- Joins a rubber tyre to the gearmotor of a small robot. A teacher must be able to pull the wheel off by hand and push it back on.
- Datum: the gearbox's front face. The steel shaft stands out 10 mm, is 3 mm across and 2.5 mm over its flat, which runs from 2 mm out to the end.
- The gearbox is 12 by 10 mm, and its screw heads stand 0.9 mm proud.
- The tyre's middle plane is 5 mm out. Inside, the tyre is 34.2 mm across over its middle 6.4 mm, with a rib on each side that reaches in to 31.6 mm. Its side openings are 26.2 mm across and begin 6.1 mm from the middle.
- Torque 44 N mm at stall; 1.8 N of weight.
- 10,000 a year.

A push fit with no screw needs a bore that springs, so the boss is slit on the side opposite the flat. It grips over only 3 mm at its tip, with a 2.92 mm bore on the 3 mm shaft. The rest guides with 0.04 mm of play. I estimate 50 N to push it on, to be tested.

Stall torque presses on one half of the flat, with about 44 / 0.75 = 59 N. If the 3 mm grip took that alone, the peak would be 2 × 59 / (1.12 × 3) = 35 MPa, which is close to what ABS stands. The guide shares the load once its play is used up.

The boss stops where the flat ends, which sets the wheel's place. The 21.6 mm bore round it clears the gearbox, so the hub can reach back over it.

Two rows of twelve lugs, 35 mm across, stretch the tyre by 0.4 mm on the radius. The rows are staggered on either side of a 1 mm web. The mould parts at that web, so each half draws its own gaps straight out.

The part in CadQuery (millimetres):

```python
"""Hub. Teeth toward the motor (-z); two staggered rows of lugs carry the tyre.

z = 0 is the tyre's middle plane; the gearbox's front face is at z = -5.
"""

from math import cos, radians, sqrt, tan
import cadquery as cq

DRAFT = 1
FINE_DRAFT = 0.6
TRACK = 88
HUB_D, HUB_W, RIM_W, WEB_T = 35, 13.4, 8.2, 1
BARREL_D, BARREL_BORE, HUB_FACE_T = 27, 21.6, 2
HUB_TEETH, LUG_KNEE_R, LUG_DROP = 12, 15, 0.9
BOSS_TIP_D, BOSS_ROOT_D = 7.6, 9.3
SLIT_W, SLIT_R = 1.2, 7.6
HUB_PRESS, HUB_GRIP, HUB_PLAY = 0.08, 3, 0.04  # the bore grips at the boss's tip, where the slit lets it spring: on and off with about 50 N
HUB_LEAD, HUB_FILLET = 0.3, 0.6
HUB_OUT = RIM_W / 2 + HUB_FACE_T
HUB_IN = HUB_OUT - HUB_W
MOTOR_FACE_Y = 39
SHAFT_D = 3
SHAFT_FLAT = 2.5
FLAT_START = 2
BOSS_Z = MOTOR_FACE_Y + FLAT_START - TRACK / 2  # the hub's boss stops at the end of the shaft's flat


def d_section(z, d, across_flat):
    r, flat = d / 2, d / 2 - across_flat
    x = sqrt(r**2 - flat**2)
    return cq.Workplane("XY", origin=(0, 0, z)).moveTo(x, flat).threePointArc((0, r), (-x, flat)).close()


def sector(r0, r1, angle, grow=0):
    """Corners of a wedge, with every side moved out by grow."""
    half = tan(radians(angle / 2))
    side = grow / cos(radians(angle / 2))
    r0, r1 = r0 - grow, r1 + grow
    y0, y1 = r0 * half + side, r1 * half + side
    return [(r0, -y0), (r1, -y1), (r1, y1), (r0, y0)]


def drafted_gap(z, height, r0, r1, angle):
    return (
        cq.Workplane("XY", origin=(0, 0, z))
        .polyline(sector(r0, r1, angle)).close()
        .workplane(offset=height)
        .polyline(sector(r0, r1, angle, abs(height) * slope)).close()
        .loft(ruled=True)
    )


slope, rim, step = tan(radians(DRAFT)), RIM_W / 2, 180 / HUB_TEETH
barrel, bore, tip = BARREL_D / 2, BARREL_BORE / 2, HUB_D / 2

points = [
    (0, BOSS_Z), (BOSS_TIP_D / 2, BOSS_Z), (BOSS_ROOT_D / 2, rim), (bore - (rim - HUB_IN) * slope, rim), (bore, HUB_IN),
    (barrel - 0.1, HUB_IN), (barrel, -rim), (LUG_KNEE_R, -rim), (tip - 0.2, LUG_DROP - rim), (tip, -WEB_T / 2),
    (tip, WEB_T / 2), (tip - 0.2, rim - LUG_DROP), (LUG_KNEE_R, rim), (barrel, rim), (barrel - 0.1, HUB_OUT), (0, HUB_OUT),
]
section = (
    cq.Sketch()
    .polygon(points + points[:1])
    .vertices(cq.selectors.BoxSelector((1, rim - 0.01, -1), (bore, rim + 0.01, 1)))
    .fillet(HUB_FILLET)
)
hub = cq.Workplane("XZ").placeSketch(section).revolve(360, (0, 0, 0), (0, 1, 0))

# gaps between the teeth, down to the web
gap = drafted_gap(-WEB_T / 2, HUB_IN + WEB_T / 2, bore - 1, tip + 1, step)
for i in range(HUB_TEETH):
    hub = hub.cut(gap.rotate((0, 0, 0), (0, 0, 1), (2 * i + 1) * step))

# gaps between the outer lugs
gap = drafted_gap(WEB_T / 2, rim, barrel + 0.1, tip + 1, step)
for i in range(HUB_TEETH):
    hub = hub.cut(gap.rotate((0, 0, 0), (0, 0, 1), 2 * i * step))

# seat for the 3 mm D-shaft: a lead-in, a short tight land, a sliding guide, and a slit that lets it spring
land_z = BOSS_Z + HUB_LEAD
guide_z = land_z + HUB_GRIP + HUB_LEAD
steps = [(BOSS_Z, HUB_PLAY + 2 * HUB_LEAD), (land_z, -HUB_PRESS), (land_z + HUB_GRIP, -HUB_PRESS), (guide_z, HUB_PLAY)]
mouth, land, land_end, guide = [d_section(z, SHAFT_D + over, SHAFT_FLAT + over) for z, over in steps]
lead_in = cq.Solid.makeLoft([mouth.val(), land.val()], True)
lead_out = cq.Solid.makeLoft([land_end.val(), guide.val()], True)
hub = (
    hub.cut(cq.Workplane(obj=lead_in))
    .cut(land.extrude(HUB_GRIP))
    .cut(cq.Workplane(obj=lead_out))
    .cut(guide.extrude(HUB_OUT - guide_z))
)

narrowing = 2 * (HUB_OUT - BOSS_Z) * tan(radians(FINE_DRAFT))
slit = (
    cq.Workplane("XY", origin=(0, SLIT_R / 2, HUB_OUT))
    .rect(SLIT_W, SLIT_R)
    .workplane(offset=BOSS_Z - HUB_OUT)
    .rect(SLIT_W - narrowing, SLIT_R - narrowing)
    .loft(ruled=True)
)
result = hub.cut(slit)
```
